A record player's platter turns on this fixed pin, which also centres the record. Heights are from the top of the deck. The pin stands in a 5.1 mm hole through a polystyrene floor with faces at -24 and -28 mm; a space 19 mm across is free below, down to -45 mm. The platter's acetal hub has a 7.5 mm bore from -20 to 3.8 mm and must rest and turn on the pin with little friction. A 29 mm recess in the platter, with its floor at 5.5 mm, is open for whatever stops the platter lifting, which must be removable. Records lie at 9.5 mm, have 7.24 mm holes and need at least 8 mm of pin above them. A brush may press with 1 N, 150 mm from the axis. We need 100,000 a year for indoor use.

The pin needs a true running surface and a strong foot, in large numbers. I choose cold-heading steel: headed, with thread and clip groove rolled, the journal ground, then nickel-plated.

The journal is 7.43 mm, 0.07 mm under the hub's bore. Above the groove the pin is 7.15 mm, 0.09 mm under the record's hole, and its round top stands 10.5 mm above the record's underside, or 8.5 mm above a record 2 mm thick. A 6 mm groove, 0.75 mm wide, takes an E-clip just above the recess's floor.

An 11 mm collar from -23 to -20.5 mm leaves 0.5 mm for a thrust washer under the hub and 1 mm for a wide steel washer on the floor. Below it an M5 thread runs to -36.5 mm, so that a nut clamps the floor between two such washers and spreads the load on the plastic. The weakest section is the thread's core, about 4.0 mm thick: 150 N mm gives at most 24 MPa there.

The model, in CadQuery:

```python
"""Spindle."""

import math

import cadquery as cq

PIT_Z = -25.5
SEAT_Z = PIT_Z + 1.5
RECORD_PIN_D, SPINDLE_TOP = 7.15, 20  # fits the 7.24 hole of a record (IEC 60098)
JOURNAL_D = 7.43
COLLAR_D = 11
COLLAR_Z = (SEAT_Z + 1, -20.5)
THREAD_Z = -36.5
THREAD_END, BLANK_D = COLLAR_Z[0] - 1.2, 4.48  # M5, rolled
CLIP_D = 6
CLIP_Z = 5.75
CLIP_GROOVE = 0.75

r, pin, groove_top = JOURNAL_D / 2, RECORD_PIN_D / 2, CLIP_Z + CLIP_GROOVE
arc_mid = pin * math.sqrt(0.5)

spindle = (
    cq.Workplane("XZ")
    .polyline([
        (0, THREAD_Z), (1.9, THREAD_Z), (2.5, THREAD_Z + 0.6), (2.5, THREAD_END),
        (BLANK_D / 2, THREAD_END), (BLANK_D / 2, COLLAR_Z[0]),
        (COLLAR_D / 2, COLLAR_Z[0]), (COLLAR_D / 2, COLLAR_Z[1]),
        (r, COLLAR_Z[1]), (r, CLIP_Z), (CLIP_D / 2, CLIP_Z), (CLIP_D / 2, groove_top),
        (pin, groove_top), (pin, SPINDLE_TOP - pin),
    ])
    .threePointArc((arc_mid, SPINDLE_TOP - pin + arc_mid), (0, SPINDLE_TOP))
    .close()
    .revolve(360, (0, 0, 0), (0, 1, 0))
)

result = spindle
```
